A 48 kg battery pack is pushed by hand into a tunnel, along two rails. This piece centres it from one side; the robot has one on each side.

Datum: the tunnel's centreline; X toward this piece, Y the way the pack travels in.

- Tunnel wall: flat face at X 168, from Y −450 to 450. The piece is carried by it.
- Pack: side face at X 140, 600 long, seated from Y −340 to 260. It may arrive 10 mm off centre and should sit with about 1 mm of play.
- On one of the two sides, an upright M6 stop screw at X 148, Y −358 is held by this piece. It reaches down to catch a rib on the pack, which passes under this piece, before the pack can tip out, against a pull of about 300 N.
- 120 a year, indoors.

The gap between wall and pack is 28 mm, so a flat strip on edge to the wall fills it without any bending. It is laser cut from S235 and welded along the tunnel wall.

Its working edge runs at X 141, which gives the pack 1 mm of play. Over the first 50 mm the edge falls back by 12 mm, to X 153. The mouth therefore accepts a pack 13 mm off centre, more than the 10 mm asked for.

The strip runs from Y −440 to 160, so it guides the pack from the entrance and still lies beside most of it when seated.

The thickness is 6 mm: one diameter of thread for the M6 stop screw, ample for a 300 N pull. The tapped hole is in the flat, so the screw hangs down into the path of the pack's rib. One shape, turned over, serves both walls.

CAD program (build123d, mm):

```python
"""Battery guide. Welded along a bulkhead; its taper leads the pack to the middle."""

from build123d import *

FRAME_SHEET = 6
TUNNEL = 168
BATTERY = (280, 600, 150)
BATTERY_PLAY, BATTERY_GUIDE_SPAN, BATTERY_GUIDE_TAPER = 1, (-440, 160), (50, 12)
BATTERY_STOP = (-148, -358)  # the rib meets this screw before the pack's middle leaves the rails


def level(z):
    return Plane.XY.offset(z)


def holes(face, spots, diameter, depth):
    """Flat-bottomed or through holes."""
    with BuildSketch(face) as sketch:
        with Locations(*spots):
            Circle(diameter / 2)
    extrude(sketch.sketch, -depth, mode=Mode.SUBTRACT)


GUIDE_TAP = (-BATTERY_STOP[0], BATTERY_STOP[1])

(near, far), (run, flare), edge = BATTERY_GUIDE_SPAN, BATTERY_GUIDE_TAPER, BATTERY[0] / 2 + BATTERY_PLAY
with BuildPart() as part:
    with BuildSketch():
        Polygon((edge + flare, near), (TUNNEL, near), (TUNNEL, far), (edge, far), (edge, near + run), align=None)
    extrude(amount=FRAME_SHEET / 2, both=True)
    holes(level(FRAME_SHEET / 2), [GUIDE_TAP], 6, FRAME_SHEET)

result = part.part
```
